At the four aft corners of the satellite the side wall's thermal blanket stops short and leaves bare wall. Design a cover that wraps the corner and shades it from the Sun.

Datum: the vertical edge where side wall and aft deck meet, at the middle of the cover's height. The side blanket begins 310 mm from the edge. Above, the body ends at 225 mm; below, a radiator plate begins at 230 mm. At the two lower corners these two change places. On the aft deck 450 mm is free, up to 37 mm high.

M5 inserts sit in the side wall 250 mm from the edge, at heights ±150 mm, and one in the aft deck at 250 mm, height 0. Spacers 30 mm long stand on them. The aft deck's blanket is 3.5 mm thick and must not be pressed. Launch gives 20 g. We build 20 a year.

One sheet of 2 mm 5052-H32, laser-cut and folded on the brake, makes the whole cover. 5052 takes the tight 2 mm inside bends, and 20 a year doesn't pay for a press tool.

The sheet runs 305 mm along the side wall, 5 mm short of the blanket, and 435 mm along the deck. It is 450 mm high, which leaves 5 mm to the radiator plate.

It rests on the 30 mm spacers. All free edges fold inward and stop 5 mm from the wall: that closes the gap to sunlight, stiffens the flat faces and, at rest, clears the 3.5 mm blanket by 1.5 mm.

Five 5.5 mm holes take the M5 screws, two on the side wall and three on the deck. The cover weighs about 2.3 kg, so 20 g puts 450 N on it. The screws don't share it evenly: the centre of mass lies 46 mm along the side wall and 111 mm along the deck, so the deck's three screws together take up to three quarters, 330 N.

The deck's screw at 250 mm can't keep the cover off the blanket alone. At 20 g towards the deck, it would bear some 200 N in the middle of a 2 mm face, which dishes by about 3 mm. The far hem is 1.7 times as far from the fold, so it would swing about 5 mm and has only 1.5 mm. Two more screws therefore hold the deck face 400 mm from the edge, at heights ±150 mm. Even without the middle screw they would bear only 75 N each, 35 mm from the far hem and 75 mm from the side hems. There the face dishes by about 0.4 mm, so the far hem swings about 0.5 mm and stays clear.

At each corner these two screws need M5 inserts in the aft deck, with 30 mm spacers on them, and 20 mm openings in its blanket for the spacers. Both are asked of the designers of deck and blanket.

The model, in build123d:

```python
"""Corner cover."""

from functools import cache
from build123d import *

HEM = 5  # the flanges of covers end this far from the wall, clear of its blanket
CORNER_SIDE, CORNER_AFT, CORNER_H, CORNER_GAP, COVER_T = 305, 435, 450, 30, 2
CORNER_SCREWS = ((250, -150), (250, 150))  # from the corner, along it
CORNER_DECK_SCREWS = ((250, 0), (400, -150), (400, 150))  # likewise on the aft deck; the outer two keep the far hem off the blanket at launch
UP = (Align.CENTER, Align.CENTER, Align.MIN)
CLEAR = {3: 3.4, 4: 4.5, 5: 5.5, 6: 6.6, 8: 9}
PLUS_X = (1, 0, 0)
PLUS_Y = (0, 1, 0)
PLUS_Z = (0, 0, 1)
MINUS_Z = (0, 0, -1)


def outline(points):
    """A closed sketch; a corner's third number is its radius or, if negative, its chamfer."""
    flat = [p[:2] for p in points]
    if sum(a[0] * b[1] - a[1] * b[0] for a, b in zip(flat, flat[1:] + flat[:1])) < 0:
        flat.reverse()
    with BuildSketch() as sketch:
        Polygon(*flat, align=None)
        for x, y, size in (p for p in points if len(p) == 3):
            corner = sketch.vertices().sort_by_distance((x, y, 0))[0]
            if size > 0:
                fillet(corner, size)
            else:
                chamfer(corner, -size)
    return sketch.sketch


def strip(line, t, r):
    """The corners of a sheet of thickness t that lies to the right of a line, bent with inner radius r."""
    ways = [(Vector(b) - Vector(a)).normalized() for a, b in zip(line, line[1:])]
    near, far = [], []
    for point, a, b in zip(line, ways[:1] + ways, ways + ways[-1:]):
        out = Vector(a.Y + b.Y, -a.X - b.X) * (t / (1 + a.dot(b)))
        turn = a.cross(b).Z
        radii = ((), ()) if abs(turn) < 1e-6 else ((r,), (r + t,)) if turn > 0 else ((r + t,), (r,))
        near.append((*point, *radii[0]))
        far.append((point[0] + out.X, point[1] + out.Y, *radii[1]))
    return near + far[::-1]


def boss(d, length, feet=((0, 0, 0),), way=PLUS_Z, mode=Mode.ADD):
    with Locations(*[Plane(origin=foot, z_dir=way).location for foot in feet]):
        Cylinder(d / 2, length, align=UP, mode=mode)


def bore(d, depth, mouths=((0, 0, 0),), way=PLUS_Z):
    boss(d, depth, mouths, way, Mode.SUBTRACT)


def channel(width, height, t):
    return outline(strip([(width / 2, height), (width / 2, 0), (-width / 2, 0), (-width / 2, height)], t, t))


@cache
def make_corner_cover():
    """The bus's corner is the z axis; x runs along the side wall, y along the aft deck."""
    t, out, hem = COVER_T, -CORNER_GAP - COVER_T, -HEM
    with BuildPart() as cover:
        extrude(outline(strip([(CORNER_SIDE, hem), (CORNER_SIDE, out), (out, out), (out, CORNER_AFT), (hem, CORNER_AFT)], t, t)), CORNER_H / 2 - 3 * t, both=True)
        flanged = channel(CORNER_H, hem - out, t)
        extrude(Plane((out + 3 * t, out, 0), MINUS_Z, PLUS_X) * flanged, CORNER_SIDE - out - 6 * t)
        extrude(Plane((out, 2, 0), PLUS_Z, PLUS_Y) * flanged, CORNER_AFT - 2 - 3 * t)
        bore(CLEAR[5], t, [(x, out, z) for x, z in CORNER_SCREWS], PLUS_Y)
        bore(CLEAR[5], t, [(out, y, z) for y, z in CORNER_DECK_SCREWS], PLUS_X)
    return cover.part


result = make_corner_cover()
```
